Three gears in a row run in oil in a case on a robot's wrist. Please close that case.

Origin: first gear's axis, on the case's face; x runs toward the third gear. The face is rounded to radius 86 about x = -4 and 64.5 about x = 101, joined by hollow arcs of 200. The gear pocket is 86 wide, with round ends about x = 0 and 108. M6 threads: (-70, ±38), (0, ±70), (74, ±53), (139, ±40). A flat gasket between the parts is squeezed to 1.2. At x = 54 a pressed axle stands 0.5 proud of the face, and you must keep it from walking out.

Fitters fill and drain the oil here, through two M14 x 1.5 magnetic plugs, 10.5 long under the head. The wrist turns to any attitude and gets knocked. 2,000 covers a year.

The air in the closed case gains a few tenths of a bar as it warms. Even 0.5 bar over the pocket's 15,100 mm² is only 750 N, under 100 N a screw, so a flat plate will do. Its thickness comes from the plugs: 8 mm gives an M14 x 1.5 thread five turns. It also keeps the plate stiff between screws, which are 66 to 80 apart. 6061-T6 is light at the wrist and takes the thread.

The outline is laser-cut 2 mm inside the case's edge all round, so a small misfit does not show and the edge is less likely to catch a knock. The eight holes are 6.6 across.

Both plugs sit at x = 27, 30 above and below the gears' line. There they open into the pocket, with 6 mm between thread and pocket wall. Being opposite each other, one can fill while the other drains once the wrist is turned to suit.

The inside stays flat. With the gasket squeezed to 1.2, it lies 0.7 from the end of the axle and so keeps it in.

The model, in build123d:

```python
"""Oval cover. z = 0 is its inside, 1.2 off the case's face, and z points outward; x and y start at the first gear's axis."""

import math
from collections import namedtuple
from build123d import *

Holes = namedtuple("Holes", "face at d depth kind sink", defaults=("clear", None))  # kind: clear, blind, tap, tap through, ream, ream through, ream pointed
Bore = namedtuple("Bore", "face d depth lead", defaults=(0.8,))  # lead: the chamfer at its mouth
Pad = namedtuple("Pad", "face d rise", defaults=(12,))  # a round face that is milled flat, and cleared so far above it
Notch = namedtuple("Notch", "face length")  # a 90 degree vee along the face's y


def grid(us, vs):
    return tuple((u, v) for u in us for v in vs)


def up(z, x=0, y=0):
    return Plane((x, y, z), (1, 0, 0), (0, 0, 1))


PITCH = {3: 0.5, 4: 0.7, 5: 0.8, 6: 1, 8: 1.25, 10: 1.5, 12: 1.75, 14: 1.5, 16: 2, 18: 1.5, 24: 3, 27: 2, 48: 2, 64: 2, 75: 2}
CLEAR = {3: 3.4, 4: 4.5, 5: 5.5, 6: 6.6, 8: 9, 10: 11, 12: 13.5, 16: 17.5, 24: 25}
CENTRE = ((0, 0),)
PLUG = 14  # oil plugs, M14 x 1.5
NOTCH_DEPTH = 1.5
CASE_LOBES = ((-4, 86), (101, 64.5))  # x, radius
COVER_AT = grid([-70], [-38, 38]) + grid([0], [-70, 70]) + grid([74], [-53, 53]) + grid([139], [-40, 40])
OVAL_COVER_T = 8
COVER_PLUGS = Holes(up(OVAL_COVER_T), grid([27], [-30, 30]), PLUG, OVAL_COVER_T, "tap through")
CUT = Mode.SUBTRACT


def outline(points, radius=0, face=Plane.XY):
    """A polygon with rounded corners."""
    turn = sum(a[0] * b[1] - a[1] * b[0] for a, b in zip(points, [*points[1:], points[0]]))
    with BuildSketch(face) as sketch:
        Polygon(*(points if turn > 0 else points[::-1]), align=None)
        if radius:
            fillet(sketch.vertices(), radius)
    return sketch.sketch


def waisted(x0, r0, x1, r1, waist):
    """Two circles on the x axis, joined by hollow arcs of radius waist."""
    span = x1 - x0
    x = (span ** 2 + (waist + r0) ** 2 - (waist + r1) ** 2) / (2 * span)
    y = math.sqrt((waist + r0) ** 2 - x ** 2)
    a = (x0 + x * r0 / (waist + r0), y * r0 / (waist + r0))
    b = (x1 + (x - span) * r1 / (waist + r1), y * r1 / (waist + r1))
    with BuildSketch() as sketch:
        with BuildLine():
            ThreePointArc(a, (x0 - r0, 0), (a[0], -a[1]))
            RadiusArc((a[0], -a[1]), (b[0], -b[1]), waist)
            ThreePointArc((b[0], -b[1]), (x1 + r1, 0), b)
            RadiusArc(b, a, waist)
        make_face()
    return sketch.sketch


def prism(sketch, face, height, taper=0, mode=Mode.ADD):
    """Extrudes a flat sketch from a face."""
    extrude(face * sketch, abs(height), dir=face.z_dir * math.copysign(1, height), taper=taper, mode=mode)


def spun(points):
    with BuildPart() as solid:
        revolve(outline(list(points), face=Plane.XZ), Axis.Z)
    return solid.part


def before_reamer(d):
    return round(d - (0.2 if d <= 13 else 0.5), 1)


def cutter(feature):
    """The room that one machined feature takes, about z, with its face at z = 0."""
    if isinstance(feature, Notch):
        point, half = spun([(0, -NOTCH_DEPTH), (NOTCH_DEPTH + 0.5, 0.5), (0, 0.5)]), feature.length / 2
        with BuildPart() as vee:
            extrude(outline([(0, -NOTCH_DEPTH), (NOTCH_DEPTH + 0.5, 0.5), (-NOTCH_DEPTH - 0.5, 0.5)], face=Plane.XZ), half, both=True)
            add([Pos(0, y) * point for y in (-half, half)])
        return vee.part
    r = feature.d / 2
    if isinstance(feature, Pad):
        return spun([(0, 0), (r, 0), (r, feature.rise), (0, feature.rise)])
    floor = [(r, -feature.depth), (0, -feature.depth)]
    if isinstance(feature, Bore):
        return spun([(0, 0.2), *([(r + feature.lead + 0.2, 0.2), (r, -feature.lead)] if feature.lead else [(r, 0.2)]), *floor])
    if feature.kind == "tap":
        core, end = r - PITCH[feature.d] / 2, -feature.depth - 2 * PITCH[feature.d]
        floor = [(r, -feature.depth), (core, -feature.depth), (core, end), (0, end)]
    if feature.kind == "ream pointed":  # a 118 degree drill goes before the reamer
        core = before_reamer(feature.d) / 2
        floor = [(r, -feature.depth), (core, -feature.depth), (0, -feature.depth - 0.6 * core)]
    mouth = [(feature.sink[0] / 2, 0.5), (feature.sink[0] / 2, -feature.sink[1]), (r, -feature.sink[1])] if feature.sink else [(r, 0.5)]
    return spun([(0, 0.5), *mouth, *floor])


def machine(*features):
    """Cuts pads, bores, notches and hole patterns."""
    tools = [(feature, cutter(feature)) for feature in features]
    add([feature.face.location * Pos(*at) * tool for feature, tool in tools for at in getattr(feature, "at", CENTRE)], mode=CUT)


def case_outline(less=0):
    (x0, r0), (x1, r1) = CASE_LOBES
    return waisted(x0, r0 - less, x1, r1 - less, 200 + less)


def oval_plate(t):
    with BuildPart() as plate:
        prism(case_outline(2), Plane.XY, t)
        machine(Holes(up(t), COVER_AT, CLEAR[6], t))
    return plate.part


with BuildPart() as cover:
    add(oval_plate(OVAL_COVER_T))
    machine(COVER_PLUGS)

result = cover.part
```
